A drone's landing leg swings from 8 degrees above level to 70 below, and this part is its root. Take the pivot as datum: a 5 mm pin between lugs 30.2 mm apart. The leg is a 25 mm tube whose axis runs 7 mm below the pivot. A drive link pushes on a shoulder screw with an M5 thread, 54 mm along the leg and 24 mm below the pivot; it lies on one flank for the right leg and on the other for the left. A hard landing puts 196 N upward on the skid, 460 mm along the leg, which means 880 N in the link. A 1.4 mm antenna lead comes from above near the pivot and must enter the tube while the leg swings. 600 a year serve both sides.

The link's 880 N and the leg's bending meet in one small piece, so it is a solid block of 6061-T6, milled from its two flanks and, for the pocket, from the top, then bored from the end.

The width of 30 mm fits the lugs with 0.1 mm on each side and leaves 2.4 mm of wall beside the 25.1 mm bore. The tube goes in 36 mm deep. It is bonded, and a 3 mm cross pin, 57 mm from the pivot, holds it if the bond fails.

Below the tube the outline drops to a nose round the link's screw. That nose is tapped M5, 10 mm deep, from both flanks, so one part serves the right and the left leg.

Between the pivot and the tube a pocket, 20 × 20 mm, goes right through from top to bottom. A 16 mm hole joins it to the tube. The lead drops in there and can bend freely as the leg turns.

The model, in build123d:

```python
"""Leg seat. About the leg's pivot, x along the leg."""

import math
from build123d import *

LEAD_IN = 0.4
PIN_PRESS = 0.02
CROSS_PIN = 3
FOLD_PIN = 5
LEG_DROP = 7
LEG_D = 25
SEAT_W, SEAT_BORE_X, SEAT_END, SEAT_PIN, SEAT_RIVET_X = 30, 30, 66, (54, -24), 57
X = Vector(1, 0, 0)
Y = Vector(0, 1, 0)
LOW = (Align.CENTER, Align.CENTER, Align.MIN)
CUT = Mode.SUBTRACT


def span(x, y, radius=0, mode=Mode.ADD):
    """A rectangle from its two spans."""
    with Locations((sum(x) / 2, sum(y) / 2)):
        sizes = abs(x[1] - x[0]), abs(y[1] - y[0])
        RectangleRounded(*sizes, radius, mode=mode) if radius else Rectangle(*sizes, mode=mode)


def boss(at, along, d, length, draft=0, mode=Mode.ADD):
    with Locations(Plane(at, z_dir=along)):
        if draft:
            Cone(d / 2, d / 2 - length * math.tan(math.radians(draft)), length, align=LOW, mode=mode)
        else:
            Cylinder(d / 2, length, align=LOW, mode=mode)


def hole(at, along, d, depth, lead=0, draft=0):
    """A hole from its mouth, with a lead-in chamfer if asked."""
    boss(at, along, d, depth, draft, CUT)
    if lead:
        boss(at, along, d + 2 * lead, lead, 45, CUT)


def outline(points, radius=0, mode=Mode.ADD):
    """A polygon in the open sketch; radius is one for all corners, or one for each."""
    with BuildSketch(mode=Mode.PRIVATE) as shape:
        area = sum(a[0] * b[1] - a[1] * b[0] for a, b in zip(points, [*points[1:], points[0]]))
        Polygon(*(points if area > 0 else points[::-1]), align=None)
        for point, r in zip(points, radius if isinstance(radius, tuple) else [radius] * len(points)):
            if r:
                fillet(shape.vertices().sort_by_distance((*point, 0))[0], r)
    add(shape.sketch, mode=mode)


def side(y):
    """The plane of a side view (x, z) at y; it extrudes toward -y."""
    return Plane.XZ.offset(-y)


half, (x, z) = SEAT_W / 2, SEAT_PIN
top, low = half - LEG_DROP, -half - LEG_DROP
with BuildPart() as seat:
    with BuildSketch(side(half)):
        outline([(-7, top), (-7, -5), (24, low), (x - 17, low), (x - 5, z - 6.5), (x + 6, z - 6.5), (SEAT_END, low), (SEAT_END, top)], (6, 6, 8, 8, 5, 5, 0, 0))
    extrude(amount=SEAT_W)
    hole((SEAT_END, 0, -LEG_DROP), -X, LEG_D + 0.1, SEAT_END - SEAT_BORE_X, LEAD_IN)
    with BuildSketch(Plane.XY.offset(low)):  # the antenna's lead enters here
        span((7, SEAT_BORE_X - 3), (-10, 10), 4.5)
    extrude(amount=SEAT_W, mode=CUT)
    hole((SEAT_BORE_X, 0, -LEG_DROP), -X, 16, 6)
    hole((0, -half, 0), Y, FOLD_PIN + 0.05, SEAT_W, LEAD_IN)
    hole((SEAT_RIVET_X, -half, -LEG_DROP), Y, CROSS_PIN - PIN_PRESS, SEAT_W)
    for s in (1, -1):
        hole((x, s * half, z), -s * Y, 5, 10)

result = seat.part
```
